A servo motor sticks out of the elbow housing of a welding robot. This piece encloses it and is removed when the motor is changed.

From the motor's axis and the sealing plane, with x to the right and y up as seen from the housing toward the cover:
- Housing outline, corners with radii: (−104, −104) R103; (104, −104) R96; (104, 16) R16; (156, 36) R28; (156, 108) R46; (−104, 108) R103. The cover may not stand out beyond it, except at −43°, where a rib of the housing reaches 111 mm from the axis.
- M5 threads at (−95, 0), (−47.5, −82.3), (47.5, −82.3), (146, 60), (90, 99), (−30, 94).
- The motor is 80 mm square and stands 62 mm out of the plane. Its leads bend beside it, up to 92 mm from the axis toward +x.
- A flat gasket lies between.
- Spatter, dust, splashes (IP54) and knocks from fixtures; no working load.
- 300 are made each year.

Spatter and knocks call for metal, and the lobed hollow shape would be slow to bend or weld. It is sand-cast in A356 round a hanging core, with walls of about 5 mm.

The cover is 86 mm deep, so its room is 81 mm and leaves 19 mm behind the motor. The sides lean in by 4°, which frees the pattern, and the outer end is rounded.

Since nothing may stand out beyond the housing, there is no outer flange. A scallop in the side wall gives each screw its place instead, and the core follows it so that the wall stays even. The rim is 8 mm thick under the heads. Each seat is spot-faced to 11 mm, because a head on the rough cast skin could bear on one edge.

One rib runs down the outside, in line with the housing's. The sealing face is milled, and with the six holes and spot faces that is all the machining.

The part in CadQuery (millimetres):

```python
"""Elbow cover."""

import math
import cadquery as cq

DRAFT = 1.5
STOCK = 3
CLEAR = {3: 3.4, 4: 4.5, 5: 5.5, 6: 6.6, 8: 9, 10: 11, 12: 13.5, 16: 18}


def circle(pcd, count, start=0):
    """Points on a bolt circle."""
    return [(pcd / 2 * math.cos(a), pcd / 2 * math.sin(a)) for a in (math.radians(start + 360 * k / count) for k in range(count))]


def block(x0, x1, y0, y1, r=0):
    return [(x, y, r) if r else (x, y) for x, y in ((x0, y0), (x1, y0), (x1, y1), (x0, y1))]


BARREL_R = 104
LOBE_END, LOBE_TOP = 156, 108
COVER_H, COVER_FLANGE = 86, 8
COVER_SPOT_D, COVER_SPOT_DEEP = 11, 1.5  # spot faces under the screws' heads
COVER_SCREWS = [circle(190, 1, a)[0] for a in (180, 240, 300)] + [(146, 60), (90, 99), (-30, 94)]
SCALLOPS = [cq.Location((x, y, 0), (0, 0, 1), outward) for (x, y), outward in zip(COVER_SCREWS, (180, 240, 300, 0, 90, 108))]
BARREL_RIB = block(90, 113, -7, 7, 5)
BARREL_RIB_AT = -43


def outline(points):
    """A polygon; a third number rounds that corner."""
    spots, stretches = [cq.Vector(p[0], p[1], 0) for p in points], []
    for k, (spot, point) in enumerate(zip(spots, points)):
        back, on = (spots[k - 1] - spot).normalized(), (spots[(k + 1) % len(spots)] - spot).normalized()
        half, r = back.getAngle(on) / 2, point[2] if len(point) > 2 else 0
        if r:
            reach = r / math.tan(half)
            middle = (back + on).normalized() * (r * (1 / math.sin(half) - 1))
            stretches.append([spot + back * reach, spot + middle, spot + on * reach])
        else:
            stretches.append([spot])
    edges = []
    for here, ahead in zip(stretches, stretches[1:] + stretches[:1]):
        if len(here) > 1:
            edges.append(cq.Edge.makeThreePointArc(*here))
        edges.append(cq.Edge.makeLine(here[-1], ahead[0]))
    return cq.Wire.assembleEdges(edges)


def both_sides(points):
    """A half outline with its mirror image across x."""
    return points + [(p[0], -p[1], *p[2:]) for p in points[::-1] if p[1]]


def drafted(points, top, depth, draft=DRAFT):
    """An outline drawn down from its top level, narrowing with the draft."""
    upper = outline(points)
    lower = upper.offset2D(-depth * math.tan(math.radians(draft)), "intersection")[0]
    solid = cq.Solid.makeLoft(
        [upper.moved(cq.Location((0, 0, top))), lower.moved(cq.Location((0, 0, top - depth)))], True
    )
    return cq.Workplane(obj=solid)


def lobed(inset):
    """The housing's outline, drawn in by the inset, with its lobe toward +x."""
    r, right, top = BARREL_R - inset, LOBE_END - inset, LOBE_TOP - inset
    return [(-r, -r, r - 1), (r, -r, r - 8), (r, 16 + inset * 0.6, 16 + inset), (right, 36 + inset * 0.7, 28 - inset), (right, top, 46 - inset), (-r, top, r - 1)]


def cover_body(inset, low, high):
    return drafted(lobed(inset), high, high - low, draft=4).faces("<Z").edges().fillet(15 - inset)


def scallop(r, top):
    return drafted(both_sides([(-r, -r * 0.75, r * 0.85), (30, -r - 13)]), top, COVER_H + 6, draft=-DRAFT)


def scalloped(body, r, top):
    bay = scallop(r, top).val()
    for place in SCALLOPS:
        body = body.cut(cq.Workplane(obj=bay.moved(place)))
    return body


def elbow_cover_form():
    """It hangs below its flange, with a scallop for each screw."""
    rib = drafted(BARREL_RIB, 0, COVER_H - 22, draft=3.5).translate((-2, 0, 0)).rotate((0, 0, 0), (0, 0, 1), BARREL_RIB_AT)
    cover = cover_body(0, -COVER_H, 0).union(rib)
    return scalloped(cover, 7, -COVER_FLANGE - COVER_SPOT_DEEP)


def elbow_cover_room():
    return scalloped(cover_body(5, 5 - COVER_H, STOCK + 1), 12, STOCK + 2)


screw_holes = cq.Workplane("XY").pushPoints(COVER_SCREWS).circle(CLEAR[5] / 2).extrude(-COVER_FLANGE)
spot_faces = (
    cq.Workplane("XY", origin=(0, 0, -COVER_FLANGE))
    .pushPoints(COVER_SCREWS)
    .circle(COVER_SPOT_D / 2)
    .extrude(-3 * STOCK)
)

result = elbow_cover_form().cut(elbow_cover_room()).cut(screw_holes).cut(spot_faces)
```
